We need the pin that carries the wheel strut of a 10 kg model aircraft. Heights are from the thrust face on which its foot stands.

It turns 90 degrees in two greased brass bearings of 10 mm nominal bore, which may close to 9.97 mm: one from 0 to 7 mm, one from 12.15 to 24 mm. Above that, the customer's strut clamps on with a 10 mm socket that needs at least 25 mm of plain pin.

A steel lever crosses the pin at 10 mm and turns it. The lever is 3.96 mm thick, with a 2.96 mm stub on its far end; its shoulder lies 1.5 mm beyond the pin's axis. It must come out for repair, and a 3 mm hexagon key can reach the foot from below, along the axis.

The tyre, 189.5 mm up, sees 106 N sideways while 300 N acts along the pin. Every gram counts. Yearly need: 400.

Bending at the upper bearing's edge decides the material: 106 N × 165.5 mm = 17,550 N mm. On a 9.93 mm pin with a 5 mm bore that is 195 MPa, and similar at the lever's holes. Quenched and tempered 42CrMo4 yields at 650 MPa, about three times as much. It is turned, cross-reamed and nickel-plated.

The bore takes away a quarter of the section's weight but only 6 percent of its bending strength. Drilled from the foot, it ends short of the tip, which stays closed. At 52.5 mm long, the pin gives the socket 28.5 mm.

The lever goes through a 4 mm hole in the near wall and a 3 mm hole in the far one. A 4 mm lever meets the wall of a 5 mm bore 1.5 mm past the axis, exactly where its shoulder needs a stop. The foot is tapped M6 for a set screw that clamps the lever from below.

CAD program (FreeCAD, mm):

```python
"""Strut pin."""

from math import radians, tan

import FreeCAD as App
import Part
from FreeCAD import Vector

STRUT_D = 10  # strut face: for an oleo strut with a 10 mm socket
STRUT_PLAY = 0.07  # bush and cup close by 0.03 when pressed
STRUT_TOP = 63
STRUT_CHAMFER = 0.4
STRUT_BORE_D, STRUT_TIP_WALL = 5, 4  # drilled from the foot, for lightness
STRUT_SCREW_D = 6
STRUT_THREAD = 9.6
CUP_Z = 9
CUP_FLOOR = 1.5
TWIST_PIN_Z = 20.5
TWIST_PIN_D = 4
TWIST_STUB_D = 3
TWIST_HOLE_MOUTH = 5
STRUT_FOOT = CUP_Z + CUP_FLOOR


def drill_point(d):
    """The length of a 118 degree drill's point."""
    return d / 2 / tan(radians(59))


def section(points):
    """The half section of a turned piece, from (radius, height) points."""
    return Part.Face(Part.makePolygon([Vector(x, 0, z) for x, z in points + points[:1]]))


r, bore, tapped, top = (STRUT_D - STRUT_PLAY) / 2, STRUT_BORE_D / 2, STRUT_SCREW_D / 2, STRUT_TOP - STRUT_FOOT
pin = section([(tapped, 0), (r - STRUT_CHAMFER, 0), (r, STRUT_CHAMFER), (r, top - STRUT_CHAMFER), (r - STRUT_CHAMFER, top), (0, top),
               (0, top - STRUT_TIP_WALL + drill_point(STRUT_BORE_D)), (bore, top - STRUT_TIP_WALL), (bore, STRUT_THREAD), (tapped, STRUT_THREAD)]
              ).revolve(Vector(0, 0, 0), Vector(0, 0, 1), 360)

hole_z = TWIST_PIN_Z - STRUT_FOOT
mouth = TWIST_HOLE_MOUTH / 2 + 1  # the 90 degree countersink, run 1 mm out of the face
pin = pin.cut(Part.makeCylinder(TWIST_STUB_D / 2, 2 * STRUT_D, Vector(-STRUT_D, 0, hole_z), Vector(1, 0, 0)))
pin = pin.cut(Part.makeCylinder(TWIST_PIN_D / 2, STRUT_D, Vector(0, 0, hole_z), Vector(1, 0, 0)))
pin = pin.cut(Part.makeCone(mouth, 0, mouth, Vector(r + 1, 0, hole_z), Vector(-1, 0, 0)))

result = pin
Part.show(result)
```
